Closes the rear of a 63 mm air cylinder inside a gripper, and is also the piston's end stop. 6 bar at most, 50 a year.

The cylinder body, in depths from its rear face:

- Bore 65 down to 5.4, a cone to 64 at 7.4, then 64 beyond.
- A groove for a 65 × 2.5 internal circlip, whose deeper edge is at 4.9.
- The piston must stop at depth 11.4. It lands with a flat ring, 26 mm outside, and up to 1,750 N.
- The piston's bolt head and washer, 11 mm across, stand 4.3 mm out of that ring.
- An air port, 2.5 mm across, opens into the bore, centred at depth 12.5.
- A screw head, 13 mm across, reaches 1 mm into the recess from behind.

It must be airtight, removable from the rear, and light, as it turns with the gripper.

The body already offers a cone and a circlip groove, so the cover is made to lie between them. It is 6.5 mm thick: the front face is at depth 11.4, where the piston must stop, and the rear face at 4.9, against the circlip.

It is turned from 6061-T6 bar and anodised. The nose is 63.94 mm over 4 mm, then a 2 mm cone widens to 64.94, which meets the body's cone if the cover is pushed in 0.12 mm from the circlip.

An O-ring of 2 mm cord sits in a 60.7 mm groove in the nose. The 64 mm bore squeezes it by 17%, while the 65 mm bore lets it pass the circlip groove untouched.

A pocket 14 mm across and 4.8 deep takes the bolt head with 0.5 mm to spare. The landing piston bends the cover across its pocket and its two pull holes: 1,750 / π × (32 − 10) = 12.3 N m on (50 − 2 × 3) × 6.5² / 6 = 310 mm³, or 40 MPa.

With the circlip off, the O-ring still holds the cover, a flat rear face would give nothing to pull on, and air through the port could shoot it out. So the rear face has two blind M3 holes, opposite each other on a 40 mm circle, threaded 3.5 mm deep and drilled 5 mm, for two screws to pull it by. The drill's point leaves 1 mm of metal, so the cover stays airtight.

The part in build123d (millimetres):

```python
"""Rear cover. Lies between the body's cone and the circlip.

z = 0 is its front face, at depth 11.4 in the body, and z points into the cylinder."""

from build123d import *

BREAK = 0.3  # broken edge at holes and on small pieces
COVER_SEAT_D, COVER_SEAT_LENGTH = 64, 4  # the body's bore round the nose, and the nose's length
RECESS_D = 65  # H9 centring recess; wider than the free cover ring, which so passes the circlip groove untouched
RING_LEAD = 2  # length of the 14 degree cone, which in the body leads the O-ring in
COVER_THICK, COVER_PLAY = 6.5, 0.06
COVER_GROOVE_D, COVER_GROOVE_AT, COVER_GROOVE_WIDTH = 60.7, 1, 2.65  # squeezes a 2 cord by 17%
COVER_POCKET_D, COVER_POCKET_DEPTH = 14, 4.8
PULL_R, PULL_D, PULL_THREAD_DEPTH = 20, 3, 3.5  # two blind M3 holes in the rear face, for the screws that pull the cover out
PULL_DRILL_D, PULL_DRILL_DEPTH, PULL_DRILL_POINT = 2.5, 5, 0.45  # their tap drill, with its 140 degree point


def chamfered(corners):
    """The points of a closed outline; a corner given as (a, b, c) is chamfered by c."""
    points = []
    for before, corner, after in zip(corners[-1:] + corners[:-1], corners, corners[1:] + corners[:1]):
        here = Vector(corner[:2])
        if len(corner) == 2:
            points.append(here)
        else:
            points += [here + (Vector(other[:2]) - here).normalized() * corner[2] for other in (before, after)]
    return [(p.X, p.Y) for p in points]


def outline(corners, plane=Plane.XZ):
    """A sketch of straight edges; on the default plane its corners are (radius, z)."""
    with BuildSketch(plane) as sketch:
        with BuildLine():
            Polyline(*chamfered(corners), close=True)
        make_face()
    return sketch.sketch


def band(inner_d, outer_d, front, width):
    """The section of a groove or plain ring."""
    return outline([(inner_d / 2, front), (outer_d / 2, front), (outer_d / 2, front - width), (inner_d / 2, front - width)])


COVER_NOSE_R, COVER_R = (COVER_SEAT_D - COVER_PLAY) / 2, (RECESS_D - COVER_PLAY) / 2
COVER_SECTION = [
    (0, -COVER_POCKET_DEPTH), (COVER_POCKET_D / 2, -COVER_POCKET_DEPTH), (COVER_POCKET_D / 2, 0, BREAK), (COVER_NOSE_R, 0, BREAK),
    (COVER_NOSE_R, -COVER_SEAT_LENGTH), (COVER_R, -COVER_SEAT_LENGTH - RING_LEAD), (COVER_R, -COVER_THICK, BREAK), (0, -COVER_THICK)]

PULL_SECTION = [
    (0, 0), (PULL_D / 2 + BREAK, 0), (PULL_D / 2, -BREAK), (PULL_D / 2, -PULL_THREAD_DEPTH), (PULL_DRILL_D / 2, -PULL_THREAD_DEPTH),
    (PULL_DRILL_D / 2, -PULL_DRILL_DEPTH), (0, -PULL_DRILL_DEPTH - PULL_DRILL_POINT)]

with BuildPart() as pull_hole:
    revolve(outline(PULL_SECTION), Axis.Z)

with BuildPart() as cover:
    revolve(outline(COVER_SECTION), Axis.Z)
    revolve(band(COVER_GROOVE_D, RECESS_D, -COVER_GROOVE_AT, COVER_GROOVE_WIDTH), Axis.Z, mode=Mode.SUBTRACT)
    with Locations(*[Pos(side * PULL_R, 0, -COVER_THICK) * Rot(180, 0, 0) for side in (-1, 1)]):
        add(pull_hole.part, mode=Mode.SUBTRACT)

result = cover.part
```
